Throws up a toy robot's left arm when the torso twists. Datum: the shoulder's axis, x outward, y back, z up; y = 0 is the arm's middle plane. Angles run from +x toward +z.
- Turns on a fixed pillar, 7.4 mm at y = −6.35 and widening 0.7° a side toward the back.
- The arm's hub is 7 mm thick with a 10.4 mm bore, braked by a 10 × 1.5 O-ring in a 12.7 mm seat. It is 13.6 mm in radius from −85° to 55° with the arm down, and 7.8 mm elsewhere.
- The crank must carry the arm up 20°, yet let a hand set it 34° higher.
- A slide between y = −8.1 and −10.6 pushes down at (x −25, z −9), with up to 10 N if the arm is held.
- A fixed plate lies between y = −6.4 and −8. A notch in it, open outward from x = −27.9, lets the crank reach the slide; the notch's edges at z = −6.6 and −19.4 stop the crank at 0° and 20°.
- A fixed hollow ball, 10.5 mm in inner radius, surrounds the shoulder. It is slotted for the arm, and toward −x it opens through a neck, which the lever must pass at every angle; the neck narrows to 8.8 mm in inner radius at x = −12. Ribs in the ball's front end at y = −6.35.
- 100,000 a year.

Three jobs share one axis here: bearing, brake drum and lever. One PA6 moulding does them all.

A sleeve 10.2 mm across runs through the arm's hub. In the 12.7 mm seat it leaves 1.25 mm for the 1.5 mm O-ring, a squeeze of one sixth, which brakes the arm on the crank. The bore tapers with the pillar, so play stays at 0.2 mm along its length.

A curved dog of 8 to 9.35 mm radius lies beside the hub's narrow part. One end pushes the arm up with the crank; the other stops a hand after 34°.

The lever is 2.6 mm thick and 5.4 mm wide, behind the fixed plate, and has a knee. At the hub's edge 10 N × 16 mm gives about 13 MPa, which PA6 bears. Its round nose, 4.8 mm across, reaches forward to the slide and is cored to keep its walls even.

The part in CadQuery (millimetres):

```python
"""Crank left. About the shoulder. Its dog lifts the upper arm, and ends the arm's travel on the sleeve."""

import math
import cadquery as cq

draft = 0.7  # degrees, of the bore; sleeve, dog and nose lean by about 0.5, and the lever's low edges stand upright
pillar_d = 7.4
boss_y = -8
shoulder_tilt = 45
set_lift = 34
crank_y, crank_r, crank_w, crank_knee, crank_nose, crank_nose_d = (-3.6, -6.2), (9.4, 8), 5.4, (-14.5, 1.5), (-25, -9), 4.8
sleeve_d, dog_r, dog_y = 10.2, 8, 1
frame_y = (-6.4, boss_y)
punch_t = 2.5
arm_t = 7
arm_hub_arc = (-40, 100)


def polar(r, angle, about=(0, 0)):
    return about[0] + r * math.cos(math.radians(angle)), about[1] + r * math.sin(math.radians(angle))


def arc(r, first, last, about=(0, 0)):
    return [polar(r, angle, about) for angle in (first, (first + last) / 2, last)]


def strip(a, b, width):
    turn = math.degrees(math.atan2(b[1] - a[1], b[0] - a[0]))
    return [polar(width / 2, turn + side, end) for end, side in ((a, -90), (b, -90), (b, 90), (a, 90))]


def inset(corners, by):
    """The outline, drawn counterclockwise, moved inward."""
    points = [cq.Vector(*c) for c in corners]
    moved = []
    for k, p in enumerate(points):
        into, out = (p - points[k - 1]).normalized(), (points[(k + 1) % len(points)] - p).normalized()
        q = p + cq.Vector(0, 0, 1).cross(into + out) * (by / (1 + into.dot(out)))
        moved.append((q.x, q.y))
    return moved


hub_first, hub_last = (turn - shoulder_tilt for turn in arm_hub_arc)  # from the horizontal, with the arm down
punch_y = (frame_y[1] - 0.1, frame_y[1] - 0.1 - punch_t)

back, front = crank_y
end, r = arm_t / 2 - 0.05, sleeve_d / 2
first, last = hub_last + set_lift + 0.2, hub_first + 360 - 0.2

# XZ looks along -y, so its offsets are -y
at_back = cq.Workplane("XZ").workplane(offset=-back)
at_front = cq.Workplane("XZ").workplane(offset=-front)

# disc and sleeve
part = (
    cq.Workplane("XY")
    .polyline([(0, front), (crank_r[1], front), (crank_r[0], back - 0.4), (crank_r[0], back), (r + 0.03, back), (r - 0.03, end - 0.5), (r - 0.4, end), (0, end)])
    .close()
    .revolve(360, (0, 0, 0), (0, 1, 0))
)

# lever
for a, b in (((0, 0), crank_knee), (crank_knee, crank_nose)):
    part = part.union(at_back.polyline(strip(a, b, crank_w)).close().extrude(back - front))
part = part.union(at_back.pushPoints([crank_knee, crank_nose]).circle(crank_w / 2 + 0.2).extrude(back - front))

# nose
part = part.union(
    at_front.pushPoints([crank_nose]).circle(crank_nose_d / 2 + 0.02).extrude(front - punch_y[1], taper=0.52)
)

# dog
foot = arc(crank_r[0] - 0.05, first, last) + arc(dog_r, last, first)
tip = inset(foot, (dog_y - back) * math.tan(math.radians(0.55)))
dog = (
    cq.Workplane("XZ", origin=(0, back, 0))
    .moveTo(*foot[0]).threePointArc(foot[1], foot[2])
    .lineTo(*foot[3]).threePointArc(foot[4], foot[5])
    .close()
    .workplane(offset=back - dog_y)
    .moveTo(*tip[0]).threePointArc(tip[1], tip[2])
    .lineTo(*tip[3]).threePointArc(tip[4], tip[5])
    .close()
    .loft(ruled=True)
)
part = part.union(dog)

# bore, wider towards the sleeve's end
part = part.cut(
    cq.Workplane("ZX", origin=(0, front, 0)).circle(pillar_d / 2 + 0.1).extrude(end - front, taper=-draft)
)

# blind hole in the nose
part = part.cut(
    at_back.pushPoints([crank_nose]).circle(1).extrude(back - (punch_y[1] + 1.2), taper=0.55)
)

result = part
```
